On each side of a powered ankle prosthesis, a small sensor board sits over the motor's shaft and needs a cover against knocks and clothing. Heights are from the drum's flat outer face.

- The board stands on a round pad, 40.4 mm across and 1.5 mm high.
- The board is 28 mm across; its top is at 2.5 mm and its screw heads reach 4.5 mm.
- The pad has two M2.5 threads, 17 mm either side of the centre.
- A 2.4 mm lead leaves sideways, square to the line of those threads, with its centre at 4 mm. Keep it from being tugged.
- This is the widest place of the housing: stay within 10 mm of the drum's face.
- Indoor use; no load beyond handling.
- Ten a year.

The cover has to be low, light and made ten at a time, so I print it in PA12. It is 44 mm across, and its top is 7 mm above the drum. The roof is 1.2 mm thick and clears the board's screw heads by 1.3 mm.

The 41 mm bore drops over the 40.4 mm pad and centres the cap. Two bosses inside carry the screws down onto the pad, so tightening them doesn't bend the roof. The rim then stays 0.2 mm clear of the drum and can't rock on it. The bosses end 0.4 mm short of the board's edge.

A slot 1.8 mm wide, open at the bottom, lets the cap go on over the lead. It pinches the 2.4 mm lead by 0.6 mm, so that the cap takes a tug before the board does. A slot of the lead's own width would guide the lead but not grip it, and a tug would still reach the board. The screw heads sit in recesses 0.5 mm deep. The top edge has a 1 mm radius, since trousers rub there.

CAD program (CadQuery, mm):

```python
"""Encoder cap. Heights count from the middle of the prosthesis, so the drum's flat outer face lies at 52."""

import math
import cadquery as cq

DRUM_FACE = 52
PAD_FACE = 53.5
PAD_D = 40.4
CAP_D, CAP_FACE, CAP_WALL, CAP_SCREW_SEAT = 44, 59, 1.2, 58.5
CAP_SCREWS = [(0, 17), (0, -17)]
ENCODER_LEAD_D, LEAD_PINCH = 2.4, 0.6
LEAD_SLOT_W = ENCODER_LEAD_D - LEAD_PINCH

inside = CAP_FACE - CAP_WALL

cap = (
    cq.Workplane("XY")
    .workplane(offset=DRUM_FACE + 0.2)
    .circle(CAP_D / 2)
    .extrude(CAP_FACE - DRUM_FACE - 0.2)
    .faces(">Z")
    .edges()
    .fillet(1)
)
bore = (
    cq.Workplane("XY")
    .workplane(offset=DRUM_FACE)
    .circle((PAD_D + 0.6) / 2)
    .extrude(inside - DRUM_FACE)
)
cap = cap.cut(bore)

bosses = (
    cq.Workplane("XY")
    .workplane(offset=PAD_FACE)
    .pushPoints([(x, y + math.copysign((4 - 2.6) / 2, y)) for x, y in CAP_SCREWS])
    .rect(6, 2.6 + 4)
    .extrude(inside - PAD_FACE)
    .edges("|Z")
    .fillet(1)
)
cap = (
    cap.union(bosses)
    .copyWorkplane(cq.Workplane("XY", origin=(0, 0, CAP_FACE)))
    .pushPoints(CAP_SCREWS)
    .cboreHole(2.9, 5, CAP_FACE - CAP_SCREW_SEAT)
)

# narrower than the lead, to grip it where it leaves
lead_slot = cq.Workplane("XY", origin=(18, 0, DRUM_FACE)).box(
    6, LEAD_SLOT_W, inside - DRUM_FACE, centered=(False, True, False)
)
cap = cap.cut(lead_slot)

result = cap
```
